Behind each sliding bearing block of a gear motor, a seal must part inlet oil at up to 250 bar from return oil at 1 to 10 bar. It must also push the block lightly against the gears before pressure builds.

It lies in a groove 3.6 mm wide and 2.4 deep; the pocket's floor is 2.47 mm above the groove's. Seen from the back, the centre line runs at 13.1 mm radius round the axis (0, 0) from 0° to 255°, then, round a bend of 2.3 mm radius, straight out to the pocket's 38 mm bore. It is mirrored about x = 16, and a 2.9 mm arc round (16, 0), bulging to the side where the ends are, joins the halves. Return oil is on the inner side. There a hard strip, 1.2 mm thick and 1.15 wide, must be held against the pocket's floor.

The seal must stay in its groove while the block is slid in. One block goes in back first. The other goes in gear face first, and the flange then closes the pocket as its floor. The bore's mouth is widened by 0.25 mm all round as a lead-in. Mineral oil, -20 to +90 °C. Two per motor, 8,000 a year.

NBR suits mineral oil at these temperatures. The seal is compression moulded, with a flat foot where the mould parts.

A rib 1.2 mm wide and 3.2 high does the sealing. In the 2.47 mm space it is squeezed by 0.73 mm, or 23%, which also gives the first push on the block. The groove is three times as wide, so the rubber has room to bulge and inlet oil can reach the rib's side.

On the return side a step 1.6 mm high carries the strip. Together they are 2.8 mm high, so the step is squeezed by 0.33 mm and holds the strip against the floor.

Six round pips on the inlet side stand 0.25 mm into the groove's wall, to hold the seal during assembly. The step has 0.05 mm of play at the opposite wall, so the seal, 3.8 mm wide at the pips, is squeezed by 0.2 mm. A moulding tolerance of ±0.1 mm still leaves 0.1 mm on the narrowest seal. Pips that stand only 0.1 mm into the wall would give a squeeze of 0.05 mm, which that tolerance can take up, and the seal may then drop out. The two ends reach a radius of 19.17 mm, so they press 0.17 mm against the bore; chamfers at their top edges lead them in where the block goes in back first. On the other block the foot goes in first, and the bore's mouth, 19.25 mm in radius, leads it in.

The part in FreeCAD (millimetres):

```python
"""Compensating seal. A sealing rib, and beside it a step that presses the back-up strip against the pocket's floor. Six pips hold it in its groove."""

import FreeCAD as App
import Part
from FreeCAD import Vector
from math import asin, cos, degrees, radians, sin

CENTRES = 32
BORE_D = 38
MESH_X = CENTRES / 2
AXES = [(0, 0), (CENTRES, 0)]
POCKET_ROOT_R = 0.5
BLOCK_D = BORE_D - 0.06
WAIST_R = 6
WAIST_Y = 15.5
BLOCK_CHAMFER = POCKET_ROOT_R + 0.1
GROOVE_R = 13.1
GROOVE_W = 3.6
GROOVE_END = 255
GROOVE_BEND = 2.3
SEAL_W = 1.2
SEAL_H = 3.2
SEAL_STEP_H = 1.6
SEAL_END = 0.2
BACK_UP_PLAY = 0.05
PIP_R, PIP_SQUEEZE, PIP_ANGLES = 0.8, 0.25, (45, 135, 225)  # the step's play takes 0.05 of the squeeze


def polar(r, angle, x=0, y=0):
    return Vector(x + r * cos(radians(angle)), y + r * sin(radians(angle)), 0)


def block(height, stock=0):
    """The bearing block's outline: a figure of eight, its waist cut back to let the oil past."""
    left, right = [Part.makeCylinder(BLOCK_D / 2 + stock, height, Vector(x, y, 0)) for x, y in AXES]
    waist = [Part.makeCylinder(WAIST_R - stock, height, Vector(MESH_X, y, 0)) for y in (WAIST_Y, -WAIST_Y)]
    return left.fuse(right).cut(waist).removeSplitter()


def drained_zone(height, grow=0):
    """What the compensating seal, a 3, shuts off from the inlet.

    The rest of a block's back is 5 to 7% more than the pressed part of its face, and has nearly the same centre.
    """
    r = GROOVE_R + grow
    mesh_r = MESH_X - r
    bend_r = GROOVE_BEND - grow
    bend_angle = GROOVE_END - degrees(asin(GROOVE_BEND / (GROOVE_R + GROOVE_BEND)))
    bend = polar(GROOVE_R + GROOVE_BEND, bend_angle)

    end = polar(BLOCK_D / 2 + GROOVE_W, GROOVE_END) + polar(grow, GROOVE_END - 90)
    bend_start = polar(bend_r, GROOVE_END + 90, bend.x, bend.y)
    bend_mid = polar(bend_r, (bend_angle + GROOVE_END) / 2 - 225, bend.x, bend.y)
    bend_end = polar(r, bend_angle)

    half = [
        Part.LineSegment(end, bend_start).toShape(),
        Part.Arc(bend_start, bend_mid, bend_end).toShape(),
        Part.Arc(bend_end, polar(r, bend_angle / 2), Vector(r, 0, 0)).toShape(),
    ]
    other_half = [e.mirror(Vector(MESH_X, 0, 0), Vector(1, 0, 0)) for e in reversed(half)]
    middle = Part.Arc(Vector(r, 0, 0), Vector(MESH_X, -mesh_r, 0), Vector(CENTRES - r, 0, 0)).toShape()
    closing = Part.LineSegment(Vector(CENTRES - end.x, end.y, 0), end).toShape()
    outline = Part.Wire([*half, middle, *other_half, closing])
    return Part.Face(outline).extrude(Vector(0, 0, height))


def seal_band(height, inner, outer):
    return drained_zone(height, outer).cut(drained_zone(height, inner))


def back_up(height, stock=0):
    """The drained side of the seal's groove."""
    band = seal_band(height, BACK_UP_PLAY - GROOVE_W / 2, -SEAL_W / 2)
    return band.common(block(height, stock))


seal = seal_band(SEAL_H, -SEAL_W / 2, SEAL_W / 2).common(block(SEAL_H, SEAL_END)).removeSplitter()
top_edges = [e for e in seal.Edges if e.CenterOfMass.z > SEAL_H - 0.01]
ends = sorted(top_edges, key=lambda e: e.CenterOfMass.y)[:2]
seal = seal.makeChamfer(BLOCK_CHAMFER, ends)  # leads its ends into the pocket when the block goes in back first

pips = []
for angle in PIP_ANGLES:
    p = polar(GROOVE_R + GROOVE_W / 2 + PIP_SQUEEZE - PIP_R, angle)
    for x in (p.x, CENTRES - p.x):
        pips.append(Part.makeCylinder(PIP_R, SEAL_STEP_H, Vector(x, p.y, 0)))

result = seal.multiFuse([back_up(SEAL_STEP_H, SEAL_END), *pips]).removeSplitter()
Part.show(result)
```
